Keep fingers and hose ends out of a slow but strong gear mesh: 570 N m at the wheel, out in the open at the front of a fire robot.

The datum is the drive's flat base plate, 146 mm wide, 9.5 mm thick, with y measured from the wheel's axis. The pinion's centre is at y = 202.5; it is 95 mm across, and with its bolt it reaches 53 mm above the plate. The wheel's rim comes in from the front, between 22 and 41 mm above the plate and out to y = 165, and it swings 30° each way. Under the rim the opening is already closed. The plate ends at y = 254 and may be drilled beyond 54 mm from its centre line.

The cover must come off for greasing. It sees rain, salt and the odd boot. Quantity: ten a year.

A hat folded from 2.3 mm DC01 sheet covers the pinion. It is 104 mm wide and 64 mm high inside, which leaves 4.5 mm beside the teeth and 11 mm above the bolt.

The wheel has to pass, so the front can't be closed to the plate. A flap folds down from the top at y = 149, above the rim, and stops 2 mm over it. A second flap closes the rear to 2 mm above the plate's level and passes the pinion by about 5 mm.

Both sides end in feet that reach the plate's edges. Four M6 screws hold them, so the guard lifts straight off for greasing. The flaps are 92 mm wide, narrower than the hat, so all the folds can be made without welding a corner. If the hat's sides ended where their top bend does, slots would stay open there, 11 mm wide in front and 9 mm behind. That is too wide: a finger gets in, and the pinion's teeth turn 21 mm inside. So the sides run on, below their top bend, to y = 148 and y = 257, in front only from 43 mm above the plate so that the rim still passes. That leaves slots of 6 mm, and 7 mm at the bends, too narrow for a finger to reach the teeth. At ten a year, one laser-cut blank and a press brake need no tool of their own. Paint protects the sheet.

The model, in CadQuery:

```python
"""Gear guard. A hat over the pinion, with a flap down to the sector and one behind."""

import cadquery as cq

SKIN = 2.28
PLATE_19 = 19.05
SKIN_BEND = 4
SIDES = (-1, 1)  # left, right
CLEAR = {3: 3.4, 4: 4.5, 5: 5.5, 6: 6.6, 8: 9, 10: 11, 12: 13.5, 16: 17.5, 20: 22}


def corners(a, b):
    """The four corners of a rectangle a by b round the origin."""
    return [(i * a / 2, j * b / 2) for i in SIDES for j in SIDES]


BEND_R = 130
STAND_W = 132
SWIVEL_FLANGE_T = 12
HORN_Z = 802
SECTOR_Z = HORN_Z - BEND_R - PLATE_19
STAND_TOP = SECTOR_Z - SWIVEL_FLANGE_T - 10  # the base plate's top, 22 below the wheel
GUARD_W, GUARD_H, GUARD_YS = 104, 64, (159, 248)
GUARD_SCREWS = [(u, sum(GUARD_YS) / 2 + v) for u, v in corners(GUARD_W + 26, 60)]

leg, top, (near, far) = (GUARD_W + SKIN) / 2, GUARD_H + SKIN, GUARD_YS
inner, outer, edge = GUARD_W / 2, GUARD_W / 2 + SKIN, STAND_W / 2 + 7
bend = SKIN_BEND + SKIN  # outside radius of the bends
bend_z = GUARD_H - SKIN_BEND  # where the top bends begin
front, back = near - 10 - SKIN / 2, far + 8 + SKIN / 2
rim = SECTOR_Z + PLATE_19 + 2 - STAND_TOP

# The hat, drawn as its right half
hat = (
    cq.Workplane("XZ", origin=(0, near, 0))
    .moveTo(0, GUARD_H)
    .lineTo(inner - SKIN_BEND, GUARD_H)
    .tangentArcPoint((inner, bend_z), relative=False)
    .lineTo(inner, bend)
    .tangentArcPoint((inner + bend, 0), relative=False)
    .lineTo(edge, 0)
    .lineTo(edge, SKIN)
    .lineTo(outer + SKIN_BEND, SKIN)
    .tangentArcPoint((outer, SKIN + SKIN_BEND), relative=False)
    .lineTo(outer, bend_z)
    .tangentArcPoint((outer - bend, top), relative=False)
    .lineTo(0, top)
    .close()
    .extrude(-(far - near))
    .mirror("YZ", union=True)
)

# The flaps, in one strip over the top
flaps = (
    cq.Workplane("YZ")
    .moveTo(front, rim)
    .lineTo(front, bend_z)
    .tangentArcPoint((front + bend, top), relative=False)
    .lineTo(back - bend, top)
    .tangentArcPoint((back, bend_z), relative=False)
    .lineTo(back, 2)
    .lineTo(back - SKIN, 2)
    .lineTo(back - SKIN, bend_z)
    .tangentArcPoint((back - bend, GUARD_H), relative=False)
    .lineTo(front + bend, GUARD_H)
    .tangentArcPoint((front + SKIN, bend_z), relative=False)
    .lineTo(front + SKIN, rim)
    .close()
    .extrude(GUARD_W / 2 - SKIN_BEND - 2, both=True)
)
guard = hat.union(flaps)

# Between their bends the hat's sides run on past the flaps, in front only above the rim, to keep fingers out of the corners
for start, end, low in ((front, near, rim), (far, back, SKIN + SKIN_BEND)):
    guard = guard.union(
        cq.Workplane("XY", origin=(0, 0, low))
        .pushPoints([(s * leg, start) for s in SIDES])
        .box(SKIN, end - start, bend_z - low, centered=(True, False, False))
    )

guard = guard.cut(
    cq.Workplane("XY").pushPoints(GUARD_SCREWS).circle(CLEAR[6] / 2).extrude(SKIN)
)

result = guard
```
